It centres a live pin in the coaxial output of an RF matching box. Heights in mm from the underside of the box's floor, up positive.
- Pin: brass, about 0.3 kg, neck 17.8 across, with a 24 mm shoulder at -8. A 4 x 35 mm plastic dowel crosses it at +4 and must lock it to this part against turning and dropping. A spanner on flats at the pin's top holds it while the strap is screwed on.
- Socket: 91 mm bore from 0 down to a ledge at -8; below that the bore is 86.
- Floor: an 82 mm hole on the same axis. It is bolted to the socket metal to metal, and nothing may hold that joint apart.
- An O-ring, 86 inside and 2 thick, goes between this part and the floor, squeezed to 1.6.
- Up to 4.4 kV peak between pin and earthed metal, 39 A at 13.56 MHz in the pin.
- Air in the box reaches about 52 °C.
- 300 needed yearly.

PTFE suits the voltage and loses very little at 13.56 MHz, but it creeps under steady pressure. The shape therefore keeps it out of the bolted joint. Its upper face stops 0.3 mm below the floor, so the floor bears on the socket alone, and the O-ring presses the disc onto its ledge.

The disc is 90.5 mm across in the 91 mm bore and overlaps the ledge by 2.25 mm all round. A closer fit is too tight in the heat: from 20 to 52 °C the PTFE grows by about 0.38 mm and the socket's brass bore by 0.06 mm, so a 90.8 mm disc would jam by about 0.12 mm and creep. The 90.5 mm disc keeps about 0.18 mm of play when hot. A step 1.6 mm below the floor, turned to 86 mm, locates the ring and sets its squeeze.

A 36 mm hub rises to +16 round the pin. It gives the cross dowel 9 mm of plastic on each side of the neck, and stands 23 mm from the edge of the floor's hole. The 18 mm bore slips over the neck with 0.2 mm play.

All of this is turned on one axis; only the 4 mm dowel hole is drilled across afterwards. At 300 a year a mould would not pay.

The part in build123d (millimetres):

```python
"""Output insulator."""

from build123d import *

WALL = 2.5
BEND = 2 * WALL
DISC_PLAY, END_PLAY = 0.5, 0.3  # of PTFE in a brass bore, which it outgrows by 0.32 when hot; of PTFE beside a bolted contact, so that metal bears on metal
DISC_D = 91
DISC_T = 8
HUB_D = 36
HUB_TOP = 16
RING_BORE = 86
RING_ROOM = 1.6
PIN_NECK = 18
DOWEL_D = 4
DOWEL_L = 35
DOWEL_Z = 4
XP = (1, 0, 0)
ZP = (0, 0, 1)
UP = (Align.CENTER, Align.CENTER, Align.MIN)


def frame(point, way):
    """A place whose z points along way; its y points up where it can."""
    return Plane(point, XP if way[2] else Vector(ZP).cross(Vector(way)), way).location


DOWEL = frame((-DOWEL_L / 2, 0, DOWEL_Z), XP)


def rod(d, z0, z1, at=((0, 0),), mode=Mode.ADD):
    with Locations(*[(x, y, z0) for x, y in at]):
        Cylinder(d / 2, z1 - z0, align=UP, mode=mode)


def on(piece, places):
    """The case's places, as seen from a piece that stands at piece."""
    return Locations(*[piece.inverse() * p for p in places])


def holes(piece, places, d, depth=BEND):
    with on(piece, places):
        Hole(d / 2, depth)


with BuildPart() as p:
    rod(DISC_D - DISC_PLAY, -DISC_T, -RING_ROOM)
    rod(RING_BORE, -RING_ROOM, -END_PLAY)
    rod(HUB_D, -END_PLAY, HUB_TOP)
    Hole(PIN_NECK / 2)
    holes(Pos(), [DOWEL], DOWEL_D, HUB_D)

result = p.part
```
